- Two of these in each leg of a walking toy robot form a parallelogram with the leg, so that the sole stays level while the leg swings 10 degrees each way.
- Datum: the link's upper pin. The lower pin is 40 mm below it; both are 4 mm thick. The second link hangs 14 mm behind the first.
- A 7.4 mm hub stands beside the upper pin and is fast to it, its centre 7 mm across and 2 mm up; a 6.9 mm pivot, which turns with the leg, stands as far across and up from the lower pin. A screw boss 4.9 mm thick stands midway between the two links, 7.4 mm below the upper pins when the leg is upright; it swings with the leg about the hub's centre.
- Across the leg, the upper end has a gap of 3.8 mm.
- Load: 70 N along the floor at the sole, 26 mm below the ankle, is taken by the two links as a couple: 130 N each, pull or push.
- The links must have less play than the ankle, whose play is about 0.2 mm, so that the body stands on them and not on the leg. The leg's hip bearing adds at least 0.1 mm to the ankle's play.
- 240,000 a year; greased, indoors.

Push decides the thickness and pull the eyes. A 40 mm strut of acetal, 5 mm wide and 3.2 mm thick, buckles sideways at about 227 N with pinned ends, against the 130 N it must carry. At 2.5 mm it would buckle near 108 N and fail. The gap of 3.8 mm leaves 0.6 mm of side play.

Each eye is 6.4 mm across. The hub beside the upper pin allows little more: their centres are 7.28 mm apart, which leaves a gap of about 0.4 mm. Round a 4.1 mm hole the section is (6.4 - 4.1) x 3.2 = 7.4 mm², so a pull of 130 N gives 18 MPa. The 5 mm shank clears the screw boss by about 1.6 mm at full swing.

The holes are 0.1 mm over the pins, so a link has 0.1 + 0.1 = 0.2 mm of play from end to end. That is no less than the ankle's, so the link as drawn misses this need. The way through the leg has the hip's play too, 0.1 + 0.2 = 0.3 mm, so at drawn sizes the body still stands on the links, but by only (0.3 - 0.2) / 2 = 0.05 mm of height, which moulding tolerances can use up. The foot's holes for the ankle pivot must be made 0.1 mm wider: the ankle then has about 0.3 mm of play against the link's 0.2 mm. Acetal runs on the pins without bushes. The link is flat and the same on both faces and at both ends, so it can't be fitted the wrong way round.

The model, in FreeCAD:

```python
"""Link. Two of them make a parallelogram that keeps the sole level. They have less play than the leg's hip and ankle together, so the body stands on both.

The origin is midway between the eyes, on one face; the upper pin is at Y = 20, and the thickness runs toward +Z."""

import math

import FreeCAD as App
import Part
from FreeCAD import Vector

HIP_Z = 66
ANKLE_Z = 26
RUN = 0.1
LINK_T = 3.2
LINK_W = 5
LINK_EYE = 6.4
LINK_PIN = 4

x = LINK_W / 2
pin_y = (HIP_Z - ANKLE_Z) / 2
end_y = pin_y + LINK_EYE / 2
# where the straight sides run into the eyes
side_y = pin_y - math.sqrt((LINK_EYE / 2) ** 2 - x ** 2)

outline = Part.Wire([
    Part.LineSegment(Vector(x, -side_y, 0), Vector(x, side_y, 0)).toShape(),
    Part.Arc(Vector(x, side_y, 0), Vector(0, end_y, 0), Vector(-x, side_y, 0)).toShape(),
    Part.LineSegment(Vector(-x, side_y, 0), Vector(-x, -side_y, 0)).toShape(),
    Part.Arc(Vector(-x, -side_y, 0), Vector(0, -end_y, 0), Vector(x, -side_y, 0)).toShape(),
])
link = Part.Face(outline).extrude(Vector(0, 0, LINK_T))

for y in (-pin_y, pin_y):
    link = link.cut(Part.makeCylinder((LINK_PIN + RUN) / 2, LINK_T + 2, Vector(0, y, -1)))

result = link
Part.show(result)
```
